- The push knob on the front of a slide that sets the seat height of a wearable chair. It also encloses a catch and carries a return spring.
- Datum: centre of the slide's end face; the slide is 16 mm square.
- The shank's front face lies 19.2 mm behind the datum, with an opening 16.6 mm wide and 17.1 high. This part must stop the slide after 16 mm. A tooth on the shank, 6 mm wide and from 6 to 10.5 mm above centre, stands 3 mm out of that face, and this part must clear it.
- Catch: a plate 15 mm wide and 1.8 thick, which moves 2.7 mm up and down on the end face. A 9.6 mm wide arch in it leaves the centre free. Its shoulders need an upper stop 12.15 mm above centre. Its button, 6 mm wide, rises to 17 mm above centre and must be reachable.
- Spring: 4.5 mm outside, 3.5 inside, on an axis 5.75 mm below centre. It runs back from the end face's plane, 35.2 mm long, pressed to 19.2; 4 to 8.5 N. It needs guiding.
- The wearer's calf may rub the front.
- 20,000 a year.

One PA6 moulding does four jobs here: knob, end stop, catch housing and spring guide.

It is a cap, about 20 × 28 mm and 7 mm thick, that reaches 3.2 mm over the slide. Its rim therefore meets the shank after 19.2 − 3.2 = 16 mm, and is wider than the opening.

Inside, a 9 mm boss lands on the slide's end. It passes through the catch's arch and leaves a 2 mm gap, in which the 1.8 mm plate slides freely. The top wall stops the plate's shoulders, and a 6.6 mm notch lets the button out above.

A 2.9 mm tapping screw through the boss holds the knob. Its head, up to 2.4 mm high, is seated 2.8 mm below the crest of the ridge on the front. So it ends 0.4 mm under the crest, but up to 0.2 mm proud of the face, where the calf can still brush its rounded edge. The seat must go 0.3 mm deeper, which leaves 1.3 mm of boss under the head (KNOB_BOSS_T, now 1.6); the head then ends at least 0.1 mm under the face.

The spring sits on a 5 mm pad, round a 3.2 mm rod. The rod is 18 mm long, so it stays 1.2 mm short of the spring's far seat when the slide is right back. The whole inside opens toward the rim, so the core forms it without slides.

The part in CadQuery (millimetres):

```python
"""Selector knob. The selector's front end, open toward -z, with +y downward. Its rim is at z = 0, and the centre of the slide's end face at z = 3.2. Its rim stops the slide when it is drawn back.
It shuts the catch in, and seats the return spring round a rod."""

import cadquery as cq
import math

DRAFT = 0.6
LEAD = 0.3  # half the chamfer on the rod's tip
SELECTOR_Z = -122
SELECTOR_W = 16
KNOB_W, KNOB_H, KNOB_T, KNOB_WALL, KNOB_SOCKET = 20, 28, 7, 1.8, 3.2
KNOB_RIDGE_W, KNOB_RIDGE_H = 2, 0.6  # an upright ridge on its face
KNOB_BOSS_D = 9
KNOB_BOSS_T = 1.6
SELECTOR_BOTTOM = SELECTOR_Z - SELECTOR_W / 2
TOOTH_W = 6
CATCH_PLAY = 0.3
RETURN_SPRING = dict(wire=0.5, outer=4.5, active_coils=30, free_length=49)  # 4 N at the high seat and 8.5 N at the low
RETURN_SPRING_Z = SELECTOR_BOTTOM + RETURN_SPRING["outer"] / 2
SPRING_ROD_D, SPRING_ROD_L, SPRING_ROOM = 3.2, 18, 5  # the knob's rod, which guides the spring, and the width of the pad under it


def rounded_rect(width, height, radius):
    return cq.Sketch().rect(width, height).vertices().fillet(radius).reset()


CATCH_SLOT_W = TOOTH_W + 2 * CATCH_PLAY

spring = (0, SELECTOR_Z - RETURN_SPRING_Z)

knob = (
    cq.Workplane("XY")
    .placeSketch(rounded_rect(KNOB_W + 0.2, KNOB_H, 2.5))
    .extrude(KNOB_T, taper=DRAFT)
    .faces(">Z")
    .edges()
    .fillet(1.2)
)
ridge = (
    cq.Workplane("XY", origin=(0, 0, KNOB_T))
    .slot2D(KNOB_H - 2 * KNOB_WALL, KNOB_RIDGE_W, 90)
    .extrude(KNOB_RIDGE_H, taper=DRAFT)
)
cavity = (
    cq.Workplane("XY")
    .placeSketch(rounded_rect(SELECTOR_W + 0.3, KNOB_H - 2 * KNOB_WALL, 0.8))
    .extrude(KNOB_T - KNOB_WALL, taper=DRAFT)
)
# the notch for the catch's button
notch = (
    cq.Workplane("XY")
    .center(0, -KNOB_H / 2)
    .rect(CATCH_SLOT_W, 4 * KNOB_WALL)
    .extrude(KNOB_T - KNOB_WALL, taper=DRAFT)
)
knob = knob.union(ridge).cut(cavity).cut(notch)

boss = cq.Workplane("XY", origin=(0, 0, KNOB_SOCKET)).circle(KNOB_BOSS_D / 2).extrude(KNOB_T - KNOB_SOCKET - 1)
pad = cq.Workplane("XY", origin=(*spring, KNOB_SOCKET)).circle(SPRING_ROOM / 2).extrude(KNOB_T - KNOB_SOCKET - 1)

slope = math.tan(math.radians(DRAFT))
rod = (
    cq.Workplane("XZ", origin=(*spring, KNOB_SOCKET))
    .polyline(
        [
            (0, 0),
            (SPRING_ROD_D / 2, 0),
            (SPRING_ROD_D / 2 - (SPRING_ROD_L - 2 * LEAD) * slope, 2 * LEAD - SPRING_ROD_L),
            (SPRING_ROD_D / 2 - SPRING_ROD_L * slope - 2 * LEAD, -SPRING_ROD_L),
            (0, -SPRING_ROD_L),
        ]
    )
    .close()
    .revolve(360, (0, 0, 0), (0, 1, 0))
)
knob = knob.union(boss.union(pad)).union(rod)

knob = (
    knob.faces(">Z")
    .workplane(origin=(0, 0, 0))
    .cboreHole(2 * 1.6, 2 * 3.1, KNOB_T + KNOB_RIDGE_H - KNOB_SOCKET - KNOB_BOSS_T)
)

result = knob
```
